The cap closes the filler of a 10 litre pesticide tank on a drone and comes off for every refill, by a gloved hand. The neck is 76 mm across and straight for 30 mm. It carries a trapezoidal bead of 6 mm pitch, 80 mm over its crest and 1.8 mm wide there, which climbs one and a half turns from 14.5 to 5.5 mm below the mouth. A strainer's flange rests on a gasket with its top 2.2 mm above the mouth. On that lies a second gasket, 77.3 by 66 mm and 2 mm thick, which the cap should squeeze to 1.6 mm. A breather valve needs a 6 mm hole through a 2.5 mm wall at the centre. The tank is not pressurised. 8,000 a year.

Polypropylene stands up to pesticides and moulds well, but an internal thread needs a core that unscrews. For 8,000 caps I mould a plain 76.9 mm bore and cut the thread on a lathe.

The groove is 80.9 mm across and 2.4 mm wide, so the 1.8 mm bead runs freely even with grit on it. The bore's draft opens it to about 77.2 mm at the bead, so the cap overlaps the bead by about 1.4 mm a side, and about 1.7 mm of wall remains at the thinnest place outside it. At the top the thread runs into a turned relief over a 45 degree chamfer, because a thread that fades out leaves a feather edge that breaks off.

The roof is 2.5 mm thick with the breather's hole in its middle, and presses on the gasket from 1.6 mm above the flange. The cap is 24 mm high over all, and its skirt ends well within the straight neck. Eighteen ribs bring the outside to about 88 mm and give a wet glove its grip.

The part in FreeCAD (millimetres):

```python
"""Filler cap. Heights from the strainer's flange."""

import FreeCAD as App
import Part
from FreeCAD import Vector
from math import cos, radians, sin, tan

NECK_D = 76
NECK_PITCH = 6
CAP_H = 24
NECK_CREST = 80
BEAD_START = -14.5
BEAD_FLANK = 15
UP = Vector(0, 0, 1)


def slope(angle):
    return tan(radians(angle))


def polar(r, angle):
    return r * cos(radians(angle)), r * sin(radians(angle))


def posts(places, d, start, end, draft):
    """A pattern of upright bosses, narrowing by the draft."""
    height = end - start
    return [Part.makeCone(d / 2, d / 2 - height * slope(draft), height, Vector(x, y, start)) for x, y in places]


def spin(profile):
    """Revolves a profile of (diameter, height) about z."""
    points = [Vector(d / 2, 0, z) for d, z in profile]
    return Part.Face(Part.makePolygon(points + points[:1])).revolve(Vector(), UP, 360)


def grip_ribs(count, d, rib, start, end, draft=1):
    return posts([polar(d / 2, 360 * (k + 0.5) / count) for k in range(count)], rib, start, end, draft)


def filler_thread(root, crest, width, start, half_turns):
    """A bead, or the groove for it, between two diameters; it has this width at its crest and passes +x at the height start."""
    foot = width / 2 + (crest - root) / 2 * slope(BEAD_FLANK)
    path = Part.Wire(Part.makeHelix(NECK_PITCH, NECK_PITCH / 2, root / 2).Edges)
    section = Part.makePolygon([
        Vector(root / 2, 0, -foot),
        Vector(crest / 2, 0, -width / 2),
        Vector(crest / 2, 0, width / 2),
        Vector(root / 2, 0, foot),
        Vector(root / 2, 0, -foot),
    ])
    half = path.makePipeShell([section], True, True)
    return [
        half.rotated(Vector(), UP, 180 * k).translated(Vector(0, 0, start + k * NECK_PITCH / 2))
        for k in half_turns
    ]


CAP_ROOF, CAP_SEAL, CAP_BORE, STRAINER_SEAL, STRAINER_T = 2.5, 1.6, NECK_D + 0.9, 1.2, 1
CAP_GROOVE, GROOVE_W, CAP_RELIEF = NECK_CREST + 0.9, 2.4, (-8.5, -4.5)  # cut on the lathe in place of an unscrewing core
GROOVE_START = BEAD_START - STRAINER_SEAL - STRAINER_T + 0.4  # the gaskets hold the cap up against the bead
CAP_RIM, RELIEF_D = CAP_SEAL + CAP_ROOF - CAP_H, CAP_GROOVE + 0.2
RELIEF_CHAMFER = 2.5  # the thread runs out into its relief on a blunt edge


def filler_cap_moulding():
    top = CAP_SEAL + CAP_ROOF
    body = spin([(6, CAP_RIM), (NECK_D + 9, CAP_RIM), (NECK_D + 8.2, top - 1.5), (NECK_D + 5, top), (6, top)])
    body = body.multiFuse(grip_ribs(18, NECK_D + 8, 3.6, CAP_RIM, top - 3, 1.5)).removeSplitter()
    return body.cut(spin([(0, CAP_RIM), (CAP_GROOVE + 0.1, CAP_RIM), (CAP_BORE + 0.4, CAP_RIM + 1.8), (CAP_BORE, CAP_SEAL), (0, CAP_SEAL)]))


low, high = CAP_RELIEF
part = filler_cap_moulding()
part = part.cut(spin([(0, low - RELIEF_CHAMFER), (RELIEF_D - 2 * RELIEF_CHAMFER, low - RELIEF_CHAMFER), (RELIEF_D, low), (RELIEF_D, high), (0, high)]))
for groove in filler_thread(CAP_BORE - 1, CAP_GROOVE, GROOVE_W, GROOVE_START, [k + 0.25 for k in range(-3, 3)]):
    part = part.cut(groove)

result = part
Part.show(result)
```
